- This half of a toy robot's left thigh faces the pelvis, carries the hip and limits the stride to 14° each way.
- Datum, mm: hip axis at y 0, z 0; x outward from the seam, so this half is negative; y back.
- A fixed trunnion, 12 diameter, enters along the hip axis; its shoulder stands at x −16.15.
- A 5 diameter steel stud, 15 behind the axis, stays still as the thigh turns. It may serve as the stop, at up to 40 N.
- A rocker's ball, 4.5 diameter, centred at x −15 and 12 ahead of the axis, drives the thigh up and down there.
- Two 1.1 wires cross 8.7 above the axis. Their plug, a two-way JST PH about 6 × 5 across, is already fitted and must pass.
- Knee pin 4 diameter at (0, −72), and another 15 behind it that swings ±14°; the shin's face stands at x −14.65.
- A link inside the thigh joins the stud to that second pin. It reaches x −12.35 and needs room to swing.
- Outer half: screw well at (−8, −16), 5 diameter spigot at (−7.9, −76.9).
- 50,000 a year, dry indoor use.

All the hip's work happens in one flat wall, 2 mm thick, at x −16. A 12.15 mm bore runs on the trunnion.

Behind it, a curved slot 5.3 mm wide surrounds the stud, and its ends meet the stud at exactly 14°. The stop then presses 40 N on 5 × 2 mm, or 4 MPa, which ABS bears without an extra piece.

Ahead of the bore, a slot 4.6 mm high takes the rocker's ball with 0.1 mm of play. It is 7 mm long, as the ball also creeps fore and aft.

The plug goes through the big bore before the trunnion does. The wires then slip up a 1.5 mm throat into their own arc, 2.6 mm wide, and ride there as the thigh swings.

The knee pin runs in a 4.08 mm bore, 6.5 mm long. The mould's straight pull forms every opening.

The part in CadQuery (millimetres):

```python
"""Left thigh inner. The ends of the slot round the link's stud stop the stride. The foot lead's plug passes the hip's bore, and the lead slips through a throat into its slot."""

import math
import cadquery as cq

wall = 2
draft, pin_draft, end_draft = 1, 0.6, 2
gap = 0.15  # a side, between mouldings that fit or run
thigh_length = 72
link_offset = 15  # the hidden leg link stands this far behind hip and knee
stride = 14
pilot_d = 2.05
clear_d = 2.9
boss_d, spigot_d, spigot_length = 5.8, 5, 1.2
well_d, well_bore, well_floor = 8.6, 5.8, 3


def lean(length, degrees=draft):
    return abs(length) * math.tan(math.radians(degrees))


def polar(radius, degrees, centre=(0, 0)):
    return centre[0] + radius * math.cos(math.radians(degrees)), centre[1] + radius * math.sin(math.radians(degrees))


def inset(corners, by):
    """The outline with each side moved inward."""
    pts = [cq.Vector(*p[:2]) for p in corners]
    turn = math.copysign(1, sum(p.cross(q).z for p, q in zip(pts, pts[1:] + pts[:1])))
    out = []
    for k, p in enumerate(pts):
        m, n = (cq.Vector(0, 0, turn).cross(d).normalized() for d in (p - pts[k - 1], pts[(k + 1) % len(pts)] - p))
        q, r = p + (m + n) * (by / (1 + m.dot(n))), (*corners[k], 0)[2]
        out.append((q.x, q.y, r and max(r - by * math.copysign(1, turn * m.cross(n).z), 0.6)))
    return out


def slab(corners, root, tip, taper=draft):
    """An outline through corners (y, z) or (y, z, radius) at x = root, extruded to tip and narrowing on the way."""
    pts, bends = [cq.Vector(*p[:2]) for p in corners], []
    for k, p in enumerate(pts):
        r, u, v = (*corners[k], 0)[2], (pts[k - 1] - p).normalized(), (pts[(k + 1) % len(pts)] - p).normalized()
        half = u.getAngle(v) / 2
        bend = [p + u * (r / math.tan(half)), p + (u + v).normalized() * (r / math.sin(half) - r), p + v * (r / math.tan(half))] if r else [p]
        bends.append([q.toTuple()[:2] for q in bend])
    path = cq.Workplane("YZ", origin=(root, 0, 0)).moveTo(*bends[0][-1])
    for bend in bends[1:] + bends[:1]:
        path = path.lineTo(*bend[0])
        if len(bend) == 3:
            path = path.threePointArc(*bend[1:])
    return path.close().extrude(tip - root, taper=taper)


def turned(at, profile):
    """A profile of (radius, x) revolved about the line along x through at (y, z)."""
    c, s = polar(1, 37)
    plane = cq.Plane(origin=(0, *at[:2]), xDir=(0, c, s), normal=(0, s, -c))
    return cq.Workplane(plane).polyline(profile).close().revolve(360, (0, 0, 0), (0, 1, 0))


def peg(at, d, root, tip, taper=pin_draft):
    """A boss, pin or hole of diameter d at its tip, wider toward its root."""
    return turned(at, [(0, root), (d / 2 + lean(tip - root, taper), root), (d / 2, tip), (0, tip)])


def even(rows, count):
    """Rows of numbers at even steps of the first, on curves that pass through the given ones and never overshoot."""
    steps = [b[0] - a[0] for a, b in zip(rows, rows[1:])]
    rates = [[(v - u) / h for u, v in zip(a, b)] for a, b, h in zip(rows, rows[1:], steps)]
    slopes = [rates[0], *([2 * p * q / (p + q) if p * q > 0 else 0 for p, q in zip(a, b)] for a, b in zip(rates, rates[1:])), rates[-1]]
    out = []
    for i in range(count):
        s, k = i * sum(steps) / (count - 1), 0
        while k < len(steps) - 1 and s > steps[k]:
            s, k = s - steps[k], k + 1
        t, h = s / steps[k], steps[k]
        out.append([(1 + 2 * t) * (1 - t) ** 2 * a + t * (1 - t) ** 2 * h * p + t * t * (3 - 2 * t) * b + t * t * (t - 1) * h * q for a, b, p, q in zip(rows[k], rows[k + 1], slopes[k], slopes[k + 1])])
    return out


def guided(run):
    """A line, or a curve that touches the middle of each inner leg between its guide points."""
    if len(run) == 2:
        return cq.Edge.makeLine(*run)
    if len(run) == 3:
        return cq.Edge.makeBezier(run)
    steps = 8  # for each arc of the curve
    joints = [run[0], *((a + b) * 0.5 for a, b in zip(run[1:-2], run[2:-1])), run[-1]]
    points = []
    for a, p, b in zip(joints, run[1:-1], joints[1:]):
        for t in (i / steps for i in range(steps)):
            points.append(a * (1 - t) ** 2 + p * (2 * t * (1 - t)) + b * t ** 2)
    points.append(run[-1])
    return cq.Edge.makeSpline(
        points,
        tangents=[(run[1] - run[0]) * 2, (run[-1] - run[-2]) * 2],
        parameters=[i / steps for i in range(len(points))],
        scale=False,
    )


def lofted(sections, creases, ruled):
    """Lofts sections (station, tilt, points). The points (across, up from the seam) guide a curve that has corners at "creases".
    tilt slopes a section for draft."""
    wires = []
    for station, tilt, points in sections:
        pts = [cq.Vector(-v, u, station + v * math.tan(math.radians(tilt))) for u, v in points]
        cuts = [0, *creases, len(pts) - 1]
        edges = [guided(pts[a:b + 1]) for a, b in zip(cuts, cuts[1:])]
        wires.append(cq.Wire.assembleEdges([*edges, cq.Edge.makeLine(pts[-1], pts[0])]))
    return cq.Workplane(obj=cq.Solid.makeLoft(wires, ruled))


def hull(rows, t, creases=(), smooth=0):
    """Half a body through rows (station, points), set in by the thickness t all round. smooth: the number of sections of a flowing loft."""
    flat = [[w, *(c for p in points for c in p)] for w, points in rows]
    flat = even(flat, smooth) if smooth else flat
    for k, near in ((0, 1), (-1, -2)):
        flat[k] = [a + (b - a) * t / abs(flat[near][0] - flat[k][0]) for a, b in zip(flat[k], flat[near])]
    rows = [(r[0], [cq.Vector(u, v) for u, v in zip(r[1::2], r[2::2])]) for r in flat]
    sections = []
    for k, (w, pts) in enumerate(rows):
        turn, sides = math.copysign(1, pts[0].x - pts[-1].x), []
        for j in range(len(pts) - 1):
            n = cq.Vector(0, 0, turn).cross(pts[j + 1] - pts[j]).normalized()
            slopes = [n.dot(q[j] + q[j + 1] - pts[j] - pts[j + 1]) / (2 * (x - w)) for x, q in rows[max(k - 1, 0):k + 2] if x != w]
            sides.append((n, t * sum(math.hypot(1, s) for s in slopes) / len(slopes)))
        seam, points = (cq.Vector(0, 1), -abs(t) / 2), []
        for p, (m, a), (n, b) in zip(pts, [seam, *sides], [*sides, seam]):
            cross = m.cross(n).z
            if abs(cross) > 0.5:
                q = p + cq.Vector((a * n.y - b * m.y) / cross, (b * m.x - a * n.x) / cross)
            else:
                q = p + (m * a + n * b) * (1 / (1 + m.dot(n)))
            points.append((q.x, q.y))
        sections.append((w, end_draft * ((k == 0) - (k == len(rows) - 1)), points))
    return lofted(sections, creases, not smooth)


def oval(u0, u1, high, full, below=0):
    """Guide points of half an oval; full is 0.42 for an ellipse and more for a squarer one."""
    mid, half, slope = (u0 + u1) / 2, (u1 - u0) / 2, lean(full * high, end_draft)
    return [(u1, -below), (u1 - slope, full * high), (mid + full * half, high), (mid - full * half, high), (u0 + slope, full * high), (u0, -below)]


def rod(at, d, start, end):
    return peg(at, d, start, end, 0)


def arc_slot(centre, radius, start, end, width, low, high):
    """A slot along an arc, with round ends about the angles start and end."""
    mid, r = (start + end) / 2, width / 2
    return (
        cq.Workplane("YZ", origin=(low, 0, 0))
        .moveTo(*polar(radius + r, start, centre))
        .threePointArc(polar(radius + r, mid, centre), polar(radius + r, end, centre))
        .threePointArc(polar(r, end + 90, polar(radius, end, centre)), polar(radius - r, end, centre))
        .threePointArc(polar(radius - r, mid, centre), polar(radius - r, start, centre))
        .threePointArc(polar(r, start - 90, polar(radius, start, centre)), polar(radius + r, start, centre))
        .close()
        .extrude(high - low)
    )


def pilot(at, mouth, floor):
    """A drafted hole for a screw; it has its nominal size 5 mm in."""
    return peg(at, pilot_d - 2 * lean(abs(floor - mouth) - 5, pin_draft), mouth, floor)


def well(at):
    socket, bore = spigot_d / 2 + gap, well_bore / 2
    profile = [(0, -2), (socket, -2), (socket, spigot_length), (clear_d / 2, spigot_length), (clear_d / 2, well_floor), (bore, well_floor), (bore + lean(50, pin_draft), 50), (0, 50)]
    return turned(at, [(r, -h) for r, h in profile])


rocker_offset = 12
rocker_ball_d = 4.5
thigh_rows = [(-69, -29.5, 23), (-54, -29, 23.3), (-40, -29, 23.8), (-28, -28.5, 24.5), (-16, -27, 24.5), (-5, -24.5, 24.2), (3, -21, 23.8)]
thigh_widths = [(19, 23), (17, 21), (19.5, 22.5), (23, 25.5), (22, 25), (20, 23), (18, 21)]
thigh_cheek = [(16, -18), (28, -32)]  # the flat beside the pelvis: half width, z
thigh_pad_rows = [(-67, 32, 6.5), (-42, 33, 11), (-41, 33.6, 11.7), (-36, 33.6, 12)]  # z, depth, half width
hip_hump = [(-20, -11), (-20, -4), (-11.5, 12, 9), (22.3, 12, 8), (22.6, -4), (22.6, -11)]
knee_half = 14.5
knee_block = [(-13, -58), (-16.8, -thigh_length - 2.5), (-14.8, -thigh_length - 13, 2), (21.4, -thigh_length - 13, 7), (21.4, -58)]
knee_room = [(-12.2, -80), (-12.2, -59.8, 12), (7, -59.8, 8), (13, -63.8), (30, -63.8), (30, -80)]
thigh_screws = {1: (-8, -16, 13.5), -1: (-7.9, -76.9, 12.3)}  # by the half that has the well
trunnion_d = 12
link_stud_d = 5
knee_pin_d = 4
pivot_play = 0.08
wire_r = 8.7
wire_slot = 2.6
knee_wire_y = 6


def thigh_form(t):
    rows = [(z, [(f, 0), (f + 0.4, e / 2), (f + 2.4, e - 0.6), (f + 4, e), (f + 8, w), (b - 8, w), (b - 0.6, w - 7), (b, 0)]) for (z, f, b), (e, w) in zip(thigh_rows, thigh_widths)]
    (flat, z0), (out, z1) = thigh_cheek
    cheek = inset([(-flat, 30), (-flat, z0), (-out, z1), (-40, z1), (-40, 30)], -t)
    return (
        hull(rows, t, (2, 3), smooth=14)
        .union(slab(inset(hip_hump, t), t / 2, -24))
        .union(hull([(z, oval(-y, -10, x, 0.62)) for z, y, x in thigh_pad_rows], t))
        .cut(cq.Workplane("XZ").polyline([p[:2] for p in cheek]).close().extrude(40, both=True))
        .cut(slab(inset(knee_room, -t - lean(15)), -30, t - knee_half))
        .union(slab(inset(knee_block, t), t / 2, t - knee_half))
    )


def knee_wire_notch():
    return cq.Workplane("XY", origin=(0, knee_wire_y, -thigh_length - 15)).circle(2.5).extrude(6)


def link_slot(centre, d, low, high, spare=2):
    return arc_slot(centre, link_offset, -stride - spare, stride + spare, d + 2 * gap, low, high)


def thigh_half():
    knee, low, high = (0, -thigh_length), -16, -7
    well_at, pilot_at = thigh_screws[-1], thigh_screws[1]
    cavity = (
        thigh_form(wall)
        .cut(peg(well_at, well_d, -50, 2))
        .cut(peg(pilot_at, boss_d, -50, 2))
        .cut(peg(knee, 7, -knee_half, -8))
    )
    return (
        thigh_form(0)
        .cut(cavity)
        .union(rod(pilot_at, spigot_d, -2, spigot_length))
        .cut(well(well_at))
        .cut(pilot(pilot_at, 2, -pilot_at[2]))
        .cut(knee_wire_notch())
        .cut(rod(knee, knee_pin_d + pivot_play, low, high))
        .cut(link_slot(knee, knee_pin_d, low, high))
    )


low, high, fork = -18, -13, rocker_ball_d / 2 + 0.05
throat = cq.Workplane("XY", origin=(low, -0.75, 0)).box(high - low, 1.5, wire_r, centered=False)
rocker_room = cq.Workplane("YZ", origin=(low, -rocker_offset, 0)).rect(7, 2 * fork).extrude(high - low).edges("|X").fillet(1)

result = (
    thigh_half()
    .cut(rod((0, 0), trunnion_d + gap, low, high))
    .cut(link_slot((0, 0), link_stud_d, low, high, -math.degrees(gap / link_offset)))
    .cut(arc_slot((0, 0), wire_r, 90 - stride, 90 + stride, wire_slot, low, high))
    .cut(throat)
    .cut(rocker_room)
)
```
